- Holds a drone's folding arm open in flight and closed in its box.
- Datum, mm: hinge axis, x toward the point of contact.
- Mounting: two fixed pins, 3.0 in diameter, at (10.3, 14.3) and (16.4, 14.3), standing 6.2 high.
- The arm's root carries a land of radius 7.3. At either end of travel, a contact nose of radius 0.5 rests centred at x 7.15, on a 60° flank when open and a 40° flank when folded.
- The open arm must resist 2.5 N at 84 from the hinge, or 210 N mm. With no load on it, it must be pressed against its stop.
- The arm is lowered past the part during assembly.
- Four hinges, two of them mirror images: 240,000 a year of one part.
- Folded by hand, dry, 5 to 35 °C.

This is a spring and a sliding contact in one, so it is moulded in acetal, which does both without grease or a metal spring.

A finger reaches 11.8 mm from its foot to the nose and tapers from 3.0 to 1.5 mm, which spreads the bending along it. It gives about 38 N/mm. The nose is moulded 0.4 mm too far in, so about 15 N always bears on the flank, which presses the unloaded arm on its stop.

Crossing the land bends it 1.05 mm: 40 N, and 40 × 11.8 / 9.75 = 48 MPa at the root. On the 60° flank, with a friction of 0.25, the arm pulls the nose along the finger about 3.7 times as hard as it pushes it outward. The nose stands about 2.1 mm off the finger's middle line, so this pull bends it outward too, 0.31 as far as the same force across it. At the top of the flank the finger is bent 0.56 mm, which takes 21.3 N: 21.3 / (1 + 3.7 × 0.31) = 9.9 N across, 36.7 N along, and 36.7 × 7.1 = an estimated 260 N mm against the 210 asked.

A finger of 2.2 mm at the root and 1.1 at the tip would give only 15 N/mm and let go at about 114 N mm. The thicker one has a fifth in hand, which a set of 0.1 mm at the nose would nearly use up. The arm leaves its stop at about 176 but springs back.

The stiffer finger has its price. The folded arm pushes the nose toward the foot, which bends it inward. At the top of the 40° flank the finger is bent 0.77 mm, which takes 29.3 N: 29.3 / (1 − 1.56 × 0.31) = 57 N across, 89 N along, and 89 × 7.2 = about 640 N mm to unfold the arm. That is nearly 8 N at 84, firm but within a hand's strength. In crossing the land, 40 × 14.3 / 6.1 = 94 N bears sideways on each pin. Friction and creep need a test, and so do the pins and the arm's flanks under the stiffer finger.

The holes are 2.92 mm for a press on the 3.0 mm pins. Top and bottom are alike, so turning the part over gives the mirrored hinge. Bevels at both ends of the nose let the arm slide past. They start 7.5 mm from the hinge at the end faces. The open arm's flank stands out to 7.1 beside the nose, so bevels from 6.9 would catch by 0.2; 7.5 clears the land as well.

The part in OpenSCAD (millimetres):

```openscad
// Detent. About the hinge's axis: a tapered finger with a nose, on a foot that is pressed on two pins. It is drawn free, its preload into the arm.

$fn = 96;
eps = 0.01;

NOSE_R = 0.5;
NOSE_AT = 7.15;
DETENT_X = 7.7;
DETENT_T = [3.0, 1.5];  // thick at root and tip, as the pull of a loaded open arm also bends the finger outward
DETENT_H = 6.5;
DETENT_PRELOAD = 0.4;
DETENT_PINS = [[10.3, 14.3], [16.4, 14.3]];
DETENT_PIN_R = 1.5;
DETENT_FOOT_R = 2.5;
CRUSH = 0.1;

x1 = DETENT_PINS[1].x;
y = DETENT_PINS[1].y;
root = DETENT_T[0];
tip = DETENT_T[1];
r = DETENT_FOOT_R;
half = DETENT_H / 2;
levels = [[-half, 0.03], [0, 0], [half, 0.03]];
reach = NOSE_AT - NOSE_R - DETENT_PRELOAD;

function unit(v) = v / norm(v);

// The points round one corner, from the corners before and after it, moved inward by inset.
function bend(before, corner, after, inset) =
    let (
        here = [corner.x, corner.y],
        come = unit(here - [before.x, before.y]),
        go = unit([after.x, after.y] - here),
        turn = atan2(cross(come, go), come * go),
        inward = [-come.y, come.x],
        way = sign(turn),
        peak = here + (inward - come * tan(turn / 2)) * inset,
        r = corner[2] - way * inset,
        centre = peak - come * r * abs(tan(turn / 2)) + inward * way * r,
        steps = ceil($fn / 4)
    )
    corner[2] == 0 ? [peak] :
    [for (i = [0:steps])
        let (a = turn * i / steps)
        centre - way * r * (inward * cos(a) - come * sin(a))];

// The outline round counterclockwise corners [x, y, radius], moved inward by inset.
function outline(corners, inset) =
    let (n = len(corners))
    [for (k = [0:n - 1])
        each bend(corners[(k + n - 1) % n], corners[k], corners[(k + 1) % n], inset)];

// An outline drawn through levels [height, inset], with flat and conical sides.
module slab(corners, levels) {
    rings = [for (level = levels)
        [for (p = outline(corners, level[1])) [p.x, p.y, level[0]]]];
    n = len(rings[0]);
    last = len(rings) - 1;
    polyhedron(
        points = [for (ring = rings) each ring],
        faces = [
            [for (i = [0:n - 1]) i],
            [for (i = [n - 1:-1:0]) last * n + i],
            for (k = [0:last - 1], i = [0:n - 1])
                let (a = k * n + i, b = k * n + (i + 1) % n)
                each [[a, a + n, b + n], [a, b + n, b]]
        ],
        convexity = 4
    );
}

difference() {
    union() {
        slab([
            [DETENT_X, -1.3, 0.3],
            [DETENT_X + tip, -1.3, 0.3],
            [DETENT_X + root, y - r, 0.8],
            [x1 + r, y - r, r - 0.1],
            [x1 + r, y + r, r - 0.1],
            [DETENT_X, y + r, r - 0.1]
        ], levels);
        slab([
            [reach - 0.85, 0, NOSE_R],
            [DETENT_X + 0.3, -1.02, 0],
            [DETENT_X + 0.3, 1.02, 0]
        ], levels);
    }
    // lead-in at either end of the nose, from 7.5 at the end face, clear of the arm's land
    for (end = [0, 1])
        mirror([0, 0, end])
            translate([0, 0, half - 1.2])
                cylinder(h = 1.3, r1 = reach - 0.1, r2 = reach + 1.37, $fn = 192);
    for (pin = DETENT_PINS)
        translate(pin)
            cylinder(h = DETENT_H + 2 * eps, r = DETENT_PIN_R - CRUSH / 2 + 0.01, center = true);
}
```
